- Takes the pull off five cables where they enter and leave a moving cable chain. One at each end, so 60 a year.
- Stands on a flat metal floor with two M3 threads 32 mm apart. Datum: midway between them.
- Cables, side by side on the floor: one of 7 mm, 8.9 mm to the left; four of 4 mm, at 2.8 mm left and 1.6, 6.0 and 10.4 mm right.
- All are screened cables in constant use: grip them firmly without crushing the screen.
- Expect tugs of about 20 N as the chain rolls.
- The chain's end link begins 10 mm from the line of the screws.

A flat bar would squeeze the 7 mm cable and leave the 4 mm ones loose, so the underside is stepped. One opening is 7.8 mm wide and 6.6 mm high for the thick cable; beside it, one of 17.6 mm by 3.6 mm takes the four thin ones in a row. Each is 0.4 mm lower than its cable, so the block can close right down on the floor, and the squeeze is set by the part and not by whoever holds the screwdriver.

The block is 40 x 8 x 12 mm. The length puts metal outside the two 3.4 mm holes at ±16 mm, 8 mm keeps it 6 mm clear of the chain, and the height leaves 5.4 mm over the deepest step, so it does not bow between the screws.

It is milled from 6061 bar: two straight cuts across and two holes.

The part in CadQuery (millimetres):

```python
"""Y cable clamp."""

import cadquery as cq

SIDES = (-1, 1)
CLEARANCE = {2.5: 2.9, 3: 3.4, 4: 4.5, 5: 5.5, 6: 6.6}
CABLE_D, CABLE_GRIP = 7, 0.4  # each opening is so much lower than its cable
FLEX_D, FLEX_PITCH, FLEX_SHIFT = 4, 4.4, 3.8  # the four thin cables: diameter, spacing, and how far to the right the middle of their row lies
X_LANES = {name: (k - 1.5) * FLEX_PITCH for k, name in enumerate(("Z power", "Z signal", "Head", "Laser"))}
Y_LANES = {"X": FLEX_SHIFT - 2 * FLEX_PITCH - CABLE_D / 2 - 0.4, **{name: FLEX_SHIFT - lane for name, lane in X_LANES.items()}}
CLAMP = (40, 8, 12)
CLAMP_SCREW = 16

gates = [(FLEX_SHIFT, len(X_LANES) * FLEX_PITCH, FLEX_D), (Y_LANES["X"], CABLE_D + 0.8, CABLE_D)]

w, d, h = CLAMP
clamp = (
    cq.Workplane("XY")
    .box(w, d, h, centered=(True, True, False))
    .faces(">Z")
    .workplane(origin=(0, 0, h))
    .pushPoints([(s * CLAMP_SCREW, 0) for s in SIDES])
    .hole(CLEARANCE[3])
)
for middle, width, cable_d in gates:
    clamp = clamp.cut(
        cq.Workplane("XY")
        .center(middle, 0)
        .rect(width, d)
        .extrude(cable_d - CABLE_GRIP)
    )

result = clamp
```
